- Seals the hatch on top of a field robot against rain, to IP44. The hatch is opened for service and must seal again.
- Datum: middle of the opening.
- The opening in the sheet lid measures 744 × 274, with corners of radius 20. Plugs and cables pass through it.
- The closed hatch lies flat, 4.5 above the lid, held at that height by ten metal standoffs of 7.1 diameter. Their M5 threads run right through the lid.
- Standoffs at (±290, ±167), (±110, ±167), (-394, 0) and (394, 20).
- Four M6 screws hold the lid down at (±340, ±157.5). Their heads, 10.5 in diameter and 3.3 high, lie under the hatch.
- Outdoors, in dust and sun.
- Yearly need: 10.

The gap is fixed at 4.5 mm by the standoffs, so the seal needs only the right free thickness. Foam of 6.4 mm is squeezed by 30%: enough to follow a slightly wavy lid, and no screw can crush it further.

It is a closed ring 12 mm wide, cut in one piece from adhesive foam sheet. A strip from the roll would leave a butt joint for water to find. The adhesive holds it to the lid when the hatch is lifted.

The inner edge stands 1 mm back from the opening, so plugs drawn through don't peel it. Outside it measures 770 × 300 mm, which leaves 5 mm to the end standoffs, 13 mm to the others and 2 mm to the heads of the lid's screws. The hatch's screws therefore all lie on the wet side, and their threads lead through the lid into the robot. Each must go in with fresh thread lock at every closing, to seal its thread. The inner corners have a radius of 21 mm, and the ring keeps its width round them.

CAD program (build123d, mm):

```python
"""Gasket."""

from functools import cache
from build123d import *

OPENING_W, OPENING_L, OPENING_R = 744, 274, 20
GASKET_T = 6.4
GASKET_W = 12


@cache
def make_gasket():
    """Foam, drawn at its free thickness: the top plate squeezes it by 30%, down to the standoffs."""
    with BuildPart() as gasket:
        with BuildSketch():
            RectangleRounded(OPENING_W + 2 * GASKET_W + 2, OPENING_L + 2 * GASKET_W + 2, OPENING_R + GASKET_W + 1)
            RectangleRounded(OPENING_W + 2, OPENING_L + 2, OPENING_R + 1, mode=Mode.SUBTRACT)
        extrude(amount=GASKET_T)
    return gasket.part


result = make_gasket()
```
